You are to design the arm that joins a turning hand grip to the hub of a meat grinder's auger.

The datum is the hub's rear face, on the auger's axis, 141 mm above the worktop:
- The hub is a plastic body, 24 mm in diameter at that face and about 17.5 mm across flats inside the auger. Its body reaches 27 mm forward and will be shaped round your part.
- The grip is 67 mm long and up to 24 mm thick. It spins on your part, parallel to the auger's axis, and needs a straight axle at least 55 mm long.
- The hopper's rim is about level with the datum, 73 mm above the axis. The suction pad's edge is 8 mm behind the datum, on the worktop. Keep the grip 30 mm clear of both, and 30 mm above the worktop.

The hand pushes with up to 40 N at the grip's middle; we want as much torque as the room allows. Washed often; 100,000 a year.

The room sets the radius: 141 − 30 − 12 allows 99 mm, and I use 95, which gives 3.8 N m.

One piece of 304 rod, bent twice and polished, needs no joints and does not rust. At 7 mm diameter, bending is 40 × 82 / 33.7 = 97 MPa and torsion 56 MPa where the round rod ends, 2 mm behind the hub. Together that is 140 MPa; plain 304 yields at about 205 MPa.

The bends have a 10.5 mm centreline radius, 1.5 diameters, and both turn 84°, so the two ends stay parallel while the arm leans back. The grip starts 50 mm behind the hub's face, clear of pad and hopper. The straight axle is about 60 mm long.

At the hub's end the rod is flattened to 2.8 × 13.7 mm over 18 mm, to drive the plastic positively. Without the plastic's support, bending there would be 3,600 × 6 / (13.7 × 2.8²) = 200 MPa, so the rod is cold-drawn and this joint must be tested.

CAD program (CadQuery, mm):

```python
"""Crank. X runs forward along the auger's axis and Z up; the hub's rear face is at X = -56."""

import math
import cadquery as cq

ROD_D = 7
CRANK_R = 95
BEND_R = 10.5
BEND_ANGLE = 84
ELBOW_X = -90.5
ROD_X = -32
FLAT_L = 18
GRIP_L = 44
GRIP_MOUTH = 4.5
CAP_SEAT, END_PLAY = 20.5, 0.3  # the grip is a body, GRIP_L long, and an end cap; the rod stops END_PLAY short of a floor CAP_SEAT deep in the cap
KNEE_X = ELBOW_X - CRANK_R / math.tan(math.radians(BEND_ANGLE))
BEND_CUT = BEND_R * math.tan(math.radians(BEND_ANGLE / 2))
GRIP_X = KNEE_X - BEND_CUT + GRIP_MOUTH - 1
ROD_END = GRIP_X - GRIP_L - CAP_SEAT + END_PLAY

flat_end = ROD_X - FLAT_L
round_start = flat_end - 1.2 * ROD_D

# the bends' tangent points lie this far along the arm from its corners
cut_x = BEND_CUT * math.cos(math.radians(BEND_ANGLE))
cut_z = BEND_CUT * math.sin(math.radians(BEND_ANGLE))
path = (
    cq.Workplane("XZ")
    .moveTo(round_start, 0)
    .lineTo(ELBOW_X + BEND_CUT, 0)
    .tangentArcPoint((ELBOW_X - cut_x, -cut_z), relative=False)
    .lineTo(KNEE_X + cut_x, -CRANK_R + cut_z)
    .tangentArcPoint((KNEE_X - BEND_CUT, -CRANK_R), relative=False)
    .lineTo(ROD_END, -CRANK_R)
)
crank = cq.Workplane("YZ", origin=(round_start, 0, 0)).circle(ROD_D / 2).sweep(path)

flat = cq.Sketch().rect(0.4 * ROD_D, 1.96 * ROD_D).vertices().fillet(0.1).reset()
rod = cq.Sketch().rect(ROD_D - 0.04, ROD_D - 0.04).vertices().fillet(ROD_D / 2 - 0.05).reset()
flat_plane = cq.Workplane("YZ", origin=(flat_end, 0, 0))
blade = flat_plane.placeSketch(flat).extrude(FLAT_L)
neck = (
    cq.Workplane("YZ", origin=(flat_end, 0, 0))
    .placeSketch(flat, rod.moved(cq.Location(cq.Vector(0, 0, round_start - flat_end))))
    .loft()
)

result = crank.union(blade).union(neck)
```
